We need a bumper for the back of a small combat robot. It lies on the flat outer face of the rear wall, which is 135 mm wide with the side plates. Measure from the wall's middle: x to the left, s up the slope, t outward. The wall's top and bottom are cut level, so its outer face runs from s −27.0 to 24.3.

The wall offers 2.3 mm screw holes at x −20 and 30, s −20.5 and 19.3. Air leaves through three slots, 20 × 4 mm, 7 mm apart, round (−40, 0). A hex key must reach the power switch at (44, 3) through a 7.5 mm hole. A separate tab, 28 mm wide and centred on x 10, occupies the wall from s 10 upward.

When the robot drives upside down, the floor passes s 29.5 at the wall and drops 0.56 mm for each millimetre outward. Stay clear of it. Opponents' weapons will hit this part, so it must bend and not shatter. Mass is very tight. Three a year.

Polyethylene dents where a brittle plastic would shatter, and three a year suit a router. The part is cut from 6.35 mm plate with its outer face up, in one setup.

Full thickness everywhere would waste mass. Three panels are cut from outside down to a 2 mm skin, which leaves a raised rim and two 9 mm ribs to meet a weapon first. The four screws stand in those ribs, with their heads sunk so that 3 mm of plastic lies under each. The upper two heads set the height of the top edge: at s 23 their 6.4 mm bores would leave only 23 − 19.3 − 3.2 = 0.5 mm above them, which a blow would tear. The edge is therefore at s 24, which leaves 1.5 mm.

The top edge runs straight at s 24 on both sides of the tab. At the outer face the upside-down floor is at 29.5 − 0.56 × 6.35 = 25.9, so about 1.9 mm remains along the slope.

A notch 28.4 mm wide leaves 0.2 mm each side of the tab. Its floor is at s 8.3, so the cutter's corner radii stay clear of the tab's square foot. The air slots and the keyhole go straight through.

The model, in CadQuery:

```python
"""Rear armour. Lies on the rear wall with z = 0; its outside is at -z."""

import cadquery as cq

PLASTIC_CLEAR = 3.2
RELIEF = 1.7  # radius of the router's corner reliefs
PLAY = 0.2  # on each side of the tab
INNER, UPRIGHT_T = 57.5, 10
OUTER = INNER + UPRIGHT_T
VENT, VENT_PITCH = (20, 4), 7  # slots, in threes
REAR_VENTS = [(-40, 0)]
ARMOUR_T, ARMOUR_SKIN, ARMOUR_H = 6.35, 2, (-25, 24)  # the top leaves 1.5 mm above the upper screws' heads
ARMOUR_SCREWS = [(x, s) for x in (-20, 30) for s in (-20.5, 19.3)]
ARMOUR_PANELS, ARMOUR_RIM = [(-64.5, -24.5), (-15.5, 25.5), (34.5, 64.5)], 3
TAIL_X = 10
TAIL_W = 28
TAIL_FOOT = 10
HEAD_SEAT, HEAD_ROOM = 3, 6.4  # under and round the heads
SWITCH_AT = (44, 3)
KEYHOLE = 7.5  # for the switch's hex key


def block(across, up, height):
    """A box that stands on the armour's outside."""
    return cq.Workplane("XY", origin=(across[0], up[0], -ARMOUR_T)).box(
        across[1] - across[0], up[1] - up[0], height, centered=False
    )


def armour_blank():
    """Its top is notched for the tab."""
    (low, top), notch = ARMOUR_H, TAIL_W / 2 + PLAY
    plate = block((-OUTER, OUTER), (low, top), ARMOUR_T).edges("|Z").fillet(1.5)
    tab = block((TAIL_X - notch, TAIL_X + notch), (TAIL_FOOT - RELIEF, top + 5), ARMOUR_T)
    return plate.cut(tab.edges("|Z and <Y").fillet(RELIEF))


armour = armour_blank()
for across in ARMOUR_PANELS:
    top = TAIL_FOOT - RELIEF if across[0] < TAIL_X < across[1] else ARMOUR_H[1]
    pocket = block(across, (ARMOUR_H[0] + ARMOUR_RIM, top - ARMOUR_RIM), ARMOUR_T - ARMOUR_SKIN)
    armour = armour.cut(pocket.edges("|Z").fillet(3))

armour = (
    armour.copyWorkplane(cq.Workplane("XY"))
    .pushPoints(ARMOUR_SCREWS)
    .hole(PLASTIC_CLEAR)
    .pushPoints([(x + i * VENT_PITCH, y) for x, y in REAR_VENTS for i in (-1, 0, 1)])
    .slot2D(*VENT, angle=90)
    .cutBlind(-ARMOUR_T)
    .pushPoints([SWITCH_AT])
    .hole(KEYHOLE)
    # room for the screws' heads, from the outside
    .copyWorkplane(cq.Workplane("XY", origin=(0, 0, -ARMOUR_T)))
    .pushPoints(ARMOUR_SCREWS)
    .circle(HEAD_ROOM / 2)
    .cutBlind(ARMOUR_T - HEAD_SEAT)
)

result = armour
```
